The front of a fire monitor's nozzle gets knocked against walls and gripped by hand. It also throws a hollow cone of fog that should be broken up, so that the middle fills with drops. One part is to do all three jobs.

- It sits on an aluminium sleeve, 118 outside. The sleeve has a groove 115 across at its floor, from 46 to 52 behind its mouth.
- Behind the mouth it may reach back 70 at most; ahead it is free, but for the nozzle's baffle in the middle, 70 across, whose screw reaches 62 ahead of the mouth.
- The fog leaves the sleeve's mouth at 112 diameter, spreading at 60° to the axis, at up to 1,800 l/min and 38 m/s.
- It must go on and come off without tools, and stay on in the spray.
- Sun, frost, water and foam additive.
- 300 pieces a year, from a cheap tool.

Rubber takes the knocks and can be stretched into place. EPDM stands sun, frost and water. It is compression-moulded, which suits 300 a year from a simple tool; the mould parts at the outer rim and at the inner bead.

The bore is moulded at 112 and so grips the 118 sleeve. An inner bead, 1.3 high, drops into the groove and locates the bumper along the sleeve. The moulding can be stretched off the core over that bead.

The body thickens from about 6 at the back to a rim 152 across as moulded and about 157 when fitted, which stands 19 outside the sleeve, so a knock from the side meets rubber before the sleeve. A knock from straight ahead meets the baffle's screw first, 40 ahead of the teeth. Twelve ribs, 14 wide with rounded edges, stiffen it behind the rim and give a wet glove something to hold.

On the front, 36 teeth 5.5 wide stand in the path of the fog. The gaps between them are about as wide as the teeth, so they cut the sheet of water into 36 streams. Whether this fills the cone is to be tested.

The spray sets the bore's size. The teeth catch about half the water, which pushes them outward with 30 kg/s × 38 m/s × sin 60° × 0.53 = 520 N and so pulls round the ring with 520 / 2π = 83 N. A bore of 116.4, stretched by 1.4%, would hold only about 0.014 × 5 MPa × 700 mm² = 49 N, and the front would lift off the sleeve. The bore of 112, with its bead at 109.4, is stretched by 5.4%, and the whole section by 4.5% on average. That grips with about 0.045 × 5 MPa × 810 mm² = 180 N and can still be worked on by hand when wet.

Between the teeth, the front face starts level with the sleeve's mouth. If it started 2 further forward, its edge would stand about 0.3 into the fog and let water under. On the sleeve the edge now lies 1.7 behind the fog, which passes over it even if the push on the teeth lifts it a little.

The part in CadQuery (millimetres):

```python
"""Bumper. z runs forward along the nozzle's axis; the sleeve's mouth lies at z = 356."""

import cadquery as cq

SLEEVE_R = 59
SLEEVE_Z1 = 356
BUMPER_Z0 = 298
BEAD = (57.5, 304, 310)
RIM_R = 76
RIM_Z0 = 346
RIM_Z1 = 367
RIBS = 12
RIB_W = 14
FOG_TEETH = 36
TOOTH_W = 5.5
GRIP_R, BEAD_R = SLEEVE_R - 3, BEAD[0] - 2.8  # as moulded: the rubber is stretched over the sleeve, tight enough for the spray, and its bead drops into the groove
# The front face starts level with the sleeve's mouth, so that it lies behind the fog once the rubber is stretched
BUMPER = [(GRIP_R, BUMPER_Z0), (62, BUMPER_Z0), (66, BUMPER_Z0 + 7, -8.2), (67, RIM_Z0 - 4), (71, RIM_Z0, 4.1), (RIM_R - 3, RIM_Z0), (RIM_R, RIM_Z0 + 3, -3.01), (RIM_R, RIM_Z1 - 2.5), (RIM_R - 1.5, RIM_Z1 - 1), (73, RIM_Z1 - 1),
          (GRIP_R, SLEEVE_Z1), (GRIP_R, BEAD[2] - 0.3), (BEAD_R, BEAD[2] - 1.8), (BEAD_R, BEAD[1] + 0.3), (GRIP_R, BEAD[1] + 0.3)]
RIB = [(62, BUMPER_Z0 + 2), (64, BUMPER_Z0 + 2), (74.5, BUMPER_Z0 + 16, -14.6), (75, RIM_Z0 + 5), (62, RIM_Z0 + 5)]
FOG_TOOTH = [(60, SLEEVE_Z1 + 2), (72.5, RIM_Z1 - 4), (72, RIM_Z1 + 9), (69, RIM_Z1 + 10.5), (60.5, RIM_Z1 - 2)]


def section(points, plane="XZ"):
    sketch = cq.Workplane(plane).moveTo(*points[0])
    for p in points[1:]:
        if len(p) == 3:
            sketch = sketch.radiusArc(p[:2], p[2])
        else:
            sketch = sketch.lineTo(*p)
    return sketch.close()


def ring(part, count):
    solid = part.solids().val()
    return (
        cq.Workplane("XY")
        .polarArray(0, 360 / count / 2, 360, count)
        .eachpoint(lambda loc: solid.moved(loc), True)
    )


rib = (
    section(RIB)
    .extrude(RIB_W / 2, both=True)
    .edges()
    .filter(lambda e: abs(e.Center().y) > 1 and e.Center().x > 66 and e.Center().z < RIM_Z0)
    .fillet(4)
)
tooth = (
    section(FOG_TOOTH)
    .extrude(TOOTH_W / 2, both=True)
    .edges()
    .filter(lambda e: abs(e.Center().y) > 1 and e.Center().x > 72)
    .fillet(1.5)
)
bumper = (
    section(BUMPER)
    .revolve(360, (0, 0, 0), (0, 1, 0))
    .union(ring(rib, RIBS))
    .union(ring(tooth, FOG_TEETH))
)

result = bumper
```
